Two of these carry the diaphragm pump of an orchard sprayer from the frame's front member. Datum: the front member's rear face, on the machine's centreline, at deck level.

Requirements for each:
- Lies 75 mm to one side of the centreline; the pump's foot rests on it at deck level.
- Two M10 screws enter the foot from below, 60 and 160 mm behind the datum. Each runs in a 16 mm steel sleeve that passes down through this part.
- The front member is 50 mm square, with its top at deck level.
- The tank's sump begins 348 mm behind the datum and blocks the way further back.
- Carries half of a 25 kg pump and shaft load, centred 110 mm behind the datum, at three times gravity.
- Takes half of a 2 kN push along the drive shaft, 200 mm above the deck.
- Outdoors; 50 a year.

With the sump in the way, the bearer can't run back to a second support, so it is a short cantilever welded to the front member. A 50 mm square box matches that member's height and puts the top at deck level without packing.

The shaft's push governs: 1 kN × 225 mm down to the bearer's axis is 225 N m, and the pump's weight adds 368 N × 110 mm = 40 N m. A 50 × 50 × 5 mm section in S355 carries the 265 N m at about 23 MPa. Even with the sleeve holes taken out of the section, it stays near 30 MPa.

It is 190 mm long, which leaves 30 mm behind the rear screw. Two 16 mm holes go through the upper and lower walls for the sleeves. The piece is sawn square and drilled, and the rear end stays open for a cap.

The model, in CadQuery:

```python
"""Pump bearer.

Its origin is the middle of its rear end. Z runs forward to the front member, whose rear face is at z = 190, and Y points down, with the deck at y = -25.
"""

import cadquery as cq

SIDES = (-1, 1)
M10_HOLE = 11
CRUSH_WALL = 2.5  # tubes that are welded through hollow sections where bolts pass
M10_SEAT = M10_HOLE + 2 * CRUSH_WALL
BEAM = 50
CORNER_INSIDE = 2
HEAVY_WALL = 5
FRONT_Y = 1170  # middle of the front member, in the machine's coordinates, as is PUMP_Y
BEARER_X, BEARER_L = 75, 190  # under the pump
PUMP_Y = 1035
PUMP_BOLTS = (2 * BEARER_X, 100)

PUMP_BEARER_Y = FRONT_Y - BEAM / 2 - BEARER_L
PUMP_BEARER = (BEAM, BEARER_L, [(PUMP_Y + s * PUMP_BOLTS[1] / 2 - PUMP_BEARER_Y, M10_SEAT) for s in SIDES])


def cross_holes(tube, holes):
    for z, diameter in holes:
        tube = tube.cut(cq.Workplane("XZ").center(0, z).circle(diameter / 2).extrude(BEAM, both=True))
    return tube


def rounded_bar(size, length, radius):
    return cq.Workplane("XY").rect(size, size).extrude(length).edges("|Z").fillet(radius)


def box_section(size, length, holes, wall):
    tube = rounded_bar(size, length, wall + CORNER_INSIDE).cut(
        rounded_bar(size - 2 * wall, length, CORNER_INSIDE)
    )
    return cross_holes(tube, holes)


result = box_section(*PUMP_BEARER, HEAVY_WALL)
```
